A 115 kg vacuum pump that also bears a 5 kg foreline stands on four levelling feet, and this part joins each foot to the pump's deck; 4,000 are needed a year. Measured down from the underside of the deck, which is 5 mm S235 sheet with a 16 mm hole for each foot, the side panels end at 52 mm and the floor lies at 76 mm while the pump is on its wheels. Each foot has a pad 10 mm high under a 70 mm M12 stem; it must lift 7 mm clear of the floor for rolling and reach 21 mm lower for levelling, its 6 mm lock nut must lie wholly below the panels, and on an uneven floor two feet may carry everything, 120 × 9.81 / 2 = 590 N each.

The length is fixed from both ends. The lock nut is below the panels only if the part reaches 52 mm down, while a raised foot needs 7 mm of air, 10 mm of pad and 6 mm of nut, which leaves 76 − 23 = 53 mm. The body is therefore 53 mm long.

I turn it from S235 bar, which welds readily to the deck. A 15.8 mm spigot centres it in the deck's hole for welding, and at 4 mm long it stays inside the 5 mm sheet. The shoulder of the 20 mm body takes the weight: 590 N / 113 mm² = 5 MPa.

Only the lowest 20 mm is tapped M12. With the foot 21 mm down, its stem still reaches 36 mm up the part, so the whole thread stays engaged. Above it a 13 mm bore lets the stem pass freely and saves a long tap.

The part in build123d (millimetres):

```python
"""Foot boss. Origin at its lower end, Z up; the deck's underside lies at z = 53."""

from build123d import *

BOSS_D, BOSS_H, BOSS_THREAD_L, BOSS_BORE = 20, 53, 20, 13  # the whole lock nut lies below the side panels
BOSS_SPIGOT_D, BOSS_SPIGOT_H, WELD_PLAY = 16, 4, 0.2


def turn(*profile, mode=Mode.ADD):
    """Revolves a closed profile of (diameter, z) about Z."""
    with BuildSketch(Plane.XZ) as section:
        Polygon(*[(d / 2, z) for d, z in profile], align=None)
    revolve(section.sketch, Axis.Z, mode=mode)


spigot, top = BOSS_SPIGOT_D - WELD_PLAY, BOSS_H + BOSS_SPIGOT_H
with BuildPart() as part:
    turn((12, 0), (BOSS_D - 1, 0), (BOSS_D, 0.5), (BOSS_D, BOSS_H), (spigot, BOSS_H), (spigot, top), (BOSS_BORE, top),
         (BOSS_BORE, BOSS_THREAD_L), (12, BOSS_THREAD_L))

result = part.part
```
